In each of the rover's eight gear units the thin cup of a strain wave gear is screwed to its output shaft. The screws shouldn't bear on the cup's boss directly, and the pins beside them must not creep out.

The boss is a ring, 32 mm outside, 16 mm bore, 4.3 thick. Around a 24 mm circle it has eight holes for M3 screws, class 12.9, with heads 5.5 across and 3 high. Four 3 mm spring pins sit on the same circle, midway between screws, flush with the boss or slightly sunk. They carry the torque, up to 45 N m. Above the boss 17 mm are free before the wave generator turns. The room is greased, and any chip in it ruins the gear. Sixteen a year.

The job is to spread eight small screw heads over a narrow ring and to cover four pins.

I cut the washer by laser from 2 mm stainless 304. It is harder than aluminium under class 12.9 screws, and at sixteen a year it needs no tool. It is 32 mm outside with a 16 mm bore, the same as the boss, so it uses the whole face and doesn't reach the thin wall of the cup.

Eight 3.4 mm holes on the 24 mm circle leave 2.3 mm of metal on either side. There are no holes over the pins: the closed sheet keeps them in.

With the heads it stands 5 mm above the boss, of 17 mm free. The washers are tumbled after cutting, so no burr comes loose in the grease.

The part in FreeCAD (millimetres):

```python
"""Cup washer."""

import math
import FreeCAD as App
import Part
from FreeCAD import Vector


def ring(circle, count, first=0):
    """Points evenly spaced on a bolt circle."""
    return [(circle / 2 * math.cos(a), circle / 2 * math.sin(a)) for a in (math.radians(first + 360 * k / count) for k in range(count))]


CLEAR = {3: 3.4, 4: 4.5, 5: 5.5, 6: 6.6, 8: 9}
CUP_BOSS_D = 32
CUP_BORE = 16
CUP_HOLES = ring(24, 8)
CUP_WASHER_T = 2


def drill(shape, points, d, depth):
    return shape.cut([Part.makeCylinder(d / 2, depth, Vector(x, y, 0)) for x, y in points])


washer = Part.makeCylinder(CUP_BOSS_D / 2, CUP_WASHER_T)
washer = drill(washer, [(0, 0)], CUP_BORE, CUP_WASHER_T)
washer = drill(washer, CUP_HOLES, CLEAR[3], CUP_WASHER_T)

result = washer
Part.show(result)
```
